A robot's waist motor drives its reducer through this hollow shaft. Distances are in mm behind the reducer's back face.
- Wave generator: bore 22, reaching 15 forward of that face, pressed on.
- Front bearing 6705 (25 x 32 x 4): 0.5 to 4.5.
- Magnet rotor: bore 27.04, from 7 to 27, bonded.
- Rear bearing 6805 (25 x 37 x 7): 29 to 36.
- Brake and encoder hubs: bore 24 with a flat 11.2 from the axis, end to end from 36 to 59.2, then a 24 x 1.2 circlip. The brake hub comes first; its mouth is countersunk to 25.1, 1 deep, and its flat starts at 38.5.
- The housing ends at 62.
- Through the middle runs a fixed cable sleeve, 18 outside, which must not be touched.
- 4,200 rpm, 0.5 N m at peak.
- Both inner rings turn with the shaft and need a tight fit.
- 50 a year.

The two bearings and the wave generator must run on one axis. So I turn the shaft from C45 at both ends, then grind those three seats in line.

The bore is 18.8 mm, which gives the sleeve 0.4 mm a side. That leaves 1.6 mm of wall at the 22.04 mm nose, the thinnest place, and plenty for 0.5 N m. The nose is 9 mm long and its 0.04 mm of interference carries the drive. The bearing seats are 25.004 mm, tight enough to stop the rings creeping without taking up their clearance.

Between them the body is 27 mm for the bonded rotor, with a 29 mm collar that stops it at the right depth. The tail drops to just under 24 mm and has one 0.8 mm flat, which turns both hubs. A 1.3 mm groove behind them takes the circlip.

The part in CadQuery (millimetres):

```python
"""J1 rotor shaft. z = 0 is the reducer's output face, 25 mm in front of its back face; the tail points to -z."""

import cadquery as cq

# reducer
back, bore, tight = 25, 22, 0.04

TAIL_FLAT = 0.8
SHIELD_DEEP = 4.5
STATOR_DEEP = 7
SHAFT_NOSE = 9

# J1 drive
stack, hollow, brake, encoder = 22, 18.8, 14, 10
bearing = (25, 37, 7)  # bore, outside, width
front_bore = 25
clip = (22.9, 1.2, 4.4)

SHAFT_GRIP = 0.004

# Depths in a coaxial drive: reducer's back, stator's back, bearing's back, encoder's back
front = -back
floor = front - STATOR_DEEP - stack
race = floor - bearing[2]
encoder_back = race - 2 - brake - encoder

# The rotor shaft behind its bearing: radius, end, the flat and where it starts, and the circlip's groove
tail_r = bearing[0] / 2 - 0.5
end = encoder_back + 0.3
flat = tail_r - TAIL_FLAT
start = race - 2
a, b = end + 1.2, end + 1.3 + clip[1]
root = clip[0] / 2

# Radii of the seats of the rear bearing, the front bearing and the wave generator
rear = (bearing[0] + SHAFT_GRIP) / 2
neck = (front_bore + SHAFT_GRIP) / 2
nose = (bore + tight) / 2

inner = hollow / 2
outer = tail_r - 0.015
body = bearing[0] / 2 + 1
shoulder = front_bore / 2 + 0.6
collar = front - STATOR_DEEP
tip = front + SHAFT_NOSE

# A turned section (r, z), with its chamfers and the circlip's groove
section = [
    (inner, end),
    (outer - 0.3, end),
    (outer, end + 0.3),
    (outer, a),
    (root, a),
    (root, b),
    (outer, b),
    (outer, race - 0.9),
    (rear, race),
    (rear, floor),
    (body - 0.2, floor),
    (body, floor + 0.2),
    (body, collar),
    (body + 1, collar),
    (body + 1, collar + 2),
    (shoulder, collar + 2),
    (shoulder, front - SHIELD_DEEP),
    (neck, front - SHIELD_DEEP),
    (neck, front - 0.3),
    (neck - 0.3, front),
    (nose, front),
    (nose, tip - 0.4),
    (nose - 0.4, tip),
    (inner, tip),
]
shaft = cq.Workplane("XZ").polyline(section).close().revolve(360, (0, 0), (0, 1))

tail_flat = cq.Workplane("XY", origin=(flat, 0, end)).box(
    TAIL_FLAT, 2 * tail_r, start - end, centered=(False, True, False)
)

result = shaft.cut(tail_flat)
```
